Each arm of a toy robot hangs on two links; this is the upper one. A slider turns it to spread the arm. Measure from its pivot with the robot standing: x outward, y up.

- Pivot: a plastic post, 3.8 mm across.
- Arm: a 2 mm steel pin, at (17, 38.5) when folded.
- Slider: a 3.4 mm pin at (13, 2) when spread is about to begin from the folded state, drawn straight down to (13, -4.7). The link must turn 28 degrees outward with it.
- Depth: 3.0 mm between the lower link and the frame behind.
- Load: 3 N at the arm's pin, in any direction, when the toy is picked up by one arm.
- The same piece has to serve left and right.
- Quantity: 400,000 a year, two in each toy.

The slider's pin moves straight and the link turns, so the pin's distance from the pivot changes. It therefore runs in a slot, 3.6 mm wide and 1.9 mm longer than that; the pin uses about 0.8 mm of it.

Acetal suits three joints that all slide. The bores are 4.05 mm for the post and 2.2 mm for the steel pin. The link is 2.5 mm thick, which leaves 0.5 mm in its layer, and 5.2 mm wide. Flutes on both faces, 0.5 mm deep, even out the walls for moulding.

The worst pull is across the flat: 3 N x 33 mm / 3.3 mm³ = 30 MPa where the flutes begin, half of what acetal takes.

Both faces are alike and all holes go through, so the piece turned over is the other hand. One mould, parted through the middle, makes both.

CAD program (CadQuery, mm):

```python
"""Upper link. Here x is outward from the robot's middle, y down and z toward its back; the pivot lies at (7, -7)."""

import math
import cadquery as cq

RUN_D = 2.2  # bore that runs on a pin
HINGE = (23, 59)
UPPER_Z = (38.2, 40.7)
UPPER_PIVOT, UPPER_END, POST_D = (7, 89), (24, 127.5), 3.8
SLIDER_PIN = (20, 91)
SLIDER_PIN_D = 3.4


def band(width, points, start, end):
    """A strip with round ends through the points."""
    strip = cq.Workplane("XY", origin=(0, 0, start))
    for a, b in zip(points, points[1:]):
        strip = (
            strip.moveTo((a[0] + b[0]) / 2, (a[1] + b[1]) / 2)
            .slot2D(math.dist(a, b) + width, width, bearing(a, b))
            .extrude(end - start)
        )
    return strip


def bearing(a, b):
    return math.degrees(math.atan2(b[1] - a[1], b[0] - a[0]))


def lying(points):
    """(x, height in the standing robot) as the program's (x, y), where y runs down."""
    return [(p[0], sum(HINGE) - p[1]) for p in points]


def between(a, b, *shares):
    return [(a[0] + (b[0] - a[0]) * s, a[1] + (b[1] - a[1]) * s) for s in shares]


x, h = SLIDER_PIN
low, high = UPPER_Z
pivot, end = lying([UPPER_PIVOT, UPPER_END])
flute = lying(between(UPPER_PIVOT, UPPER_END, 0.25, 0.88))
arm = lying([(UPPER_PIVOT[0] + 2, h - 1.4), (x - 1, h), (x + 0.4, h)])
slot = lying([(x - 1.2, h), (x + 0.7, h)])

link = (
    band(5.2, [pivot, end], low, high)
    .union(band(6.8, arm, low, high))
    .union(cq.Workplane("XY", origin=(*pivot, low)).circle(7 / 2).extrude(high - low))
    .cut(band(2.6, flute, low, low + 0.5))
    .cut(band(2.6, flute, high - 0.5, high))
)
link = (
    link.faces(">Z")
    .workplane(origin=(0, 0, 0))
    .pushPoints([pivot])
    .hole(POST_D + 0.25)
    .pushPoints([end])
    .hole(RUN_D)
)
link = link.cut(band(SLIDER_PIN_D + 0.2, slot, low, high))

result = link
```
